A vibrating bowl feeder of about 3 kg has to stand high behind a machine, so that pins slide down a hose by their own weight. This part joins a foot plate of 96 x 88 mm, with M8 screws 72 x 64 mm apart and a 9 mm hole in its middle, to a head plate whose underside lies 620 mm above it; the head's three M6 screws come from below at a radius of 36 mm, evenly spaced with one straight out from a side face of the post, with 10 mm heads. A small bracket for the hose joins its rear face 547 mm up, and somebody may push the bowl's lip, 747 mm above the foot plate, with 100 N. One is needed a year, for indoor use.

A push of 100 N at 747 mm bends the post with 75 N m at its foot. Square tube of 40 x 40 x 3 mm has a section modulus of about 4,900 mm³, so the stress is 15 MPa and the sway at the top about 0.5 mm. A solid bar of that size would be needlessly heavy.

The square section also gives the hose bracket a flat face to be welded to. At 40 mm it leaves the screws under the head plate free: measured square to the tube's face, the nearest head comes within 26 mm of the middle, and the tube's face is at 20 mm.

The post is S235 because both plates and the bracket are welded on. It is only sawn square to 620 mm, with no holes, and painted after welding. The hole in the foot plate vents it while its ends are welded shut.

The model, in build123d:

```python
"""Feeder post."""

import math
from collections import defaultdict, namedtuple
from build123d import *

CUT = Mode.SUBTRACT
G18 = 9.73  # G1/8 port
THREAD_PITCH = {G18: 0.907, 3: 0.5, 4: 0.7, 5: 0.8, 6: 1.0, 8: 1.25, 12: 1.75}
TUBE, TUBE_R = 40, 4
TUBE_WALL = 3
FRAME_Z, LEG = 150, 780
SILL_Z = FRAME_Z + TUBE
RAIL_Z = SILL_Z + LEG
TOP_Z = RAIL_Z + TUBE
DECK_T = 15
DECK_Z = TOP_Z + DECK_T
FEEDER_X, FEEDER_Y, POST_TOP = 142, 1065, 1659
POST_FOOT = (96, 88, 8)
POST_HEAD_T = 6
Bar = namedtuple("Bar", "axis at length w h wall r start end", defaults=(TUBE, TUBE, TUBE_WALL, TUBE_R, (0, 0), (0, 0)))
BAR_PLANES = {"X": Plane.YZ, "Y": Plane.ZX, "Z": Plane.XY}


def aim(at, way, x_dir=None):
    return Plane(origin=Vector(at), x_dir=x_dir, z_dir=Vector(way)).location


def core_of(hole):
    """Diameter and depth of what the drill leaves."""
    pitch = THREAD_PITCH[hole.tap] if hole.tap else 0
    return round(hole.d - pitch + 0.001, 1) if hole.tap else hole.d, hole.depth + (0 if hole.through else 3 * pitch)


def drill(holes):
    patterns = defaultdict(list)
    for hole in holes:
        patterns[hole._replace(at=None, along=None)].append(aim(hole.at, hole.along))
    for hole, places in patterns.items():
        core, depth = core_of(hole)
        mouth = [(hole.head / 2, 0), (hole.head / 2, hole.head_depth), (hole.d / 2, hole.head_depth)] if hole.head else [(hole.d / 2, 0)]
        if hole.sink:
            mouth[-1:] = [(hole.sink / 2, hole.head_depth), (hole.d / 2, hole.head_depth + (hole.sink - hole.d) / 2 / math.tan(math.radians(hole.cone / 2)))]
        floor = [(0, depth)] if hole.through else [(core / 2, hole.depth), (core / 2, depth)] * bool(hole.tap) + [(0, depth + 0.3 * core)]
        tool = Solid.revolve(Face(Wire.make_polygon([(r, 0, z) for r, z in [(0, 0), *mouth, (hole.d / 2, hole.depth), *floor]])), 360, Axis.Z)
        with Locations(*places):
            add(tool, mode=CUT)


FEEDER_POST = Bar("Z", (FEEDER_X, FEEDER_Y, DECK_Z + POST_FOOT[2]), POST_TOP - POST_HEAD_T - DECK_Z - POST_FOOT[2])
bar = FEEDER_POST
holes = ()

plane, over = BAR_PLANES[bar.axis], max(bar.w, bar.h)
with BuildPart() as part:
    with BuildSketch(plane.offset(-over)):
        RectangleRounded(bar.w, bar.h, bar.r) if bar.r else Rectangle(bar.w, bar.h)
        if bar.wall:
            RectangleRounded(bar.w - 2 * bar.wall, bar.h - 2 * bar.wall, bar.r - bar.wall, mode=CUT)
    extrude(amount=bar.length + 2 * over)
    for at, (mitre, bevel), keep in ((0, bar.start, Keep.TOP), (bar.length, bar.end, Keep.BOTTOM)):
        normal = plane.z_dir - plane.x_dir * math.tan(math.radians(mitre)) - plane.y_dir * math.tan(math.radians(bevel))
        split(bisect_by=Plane(plane.z_dir * at, z_dir=normal), keep=keep)
    drill(holes)

result = part.part
```
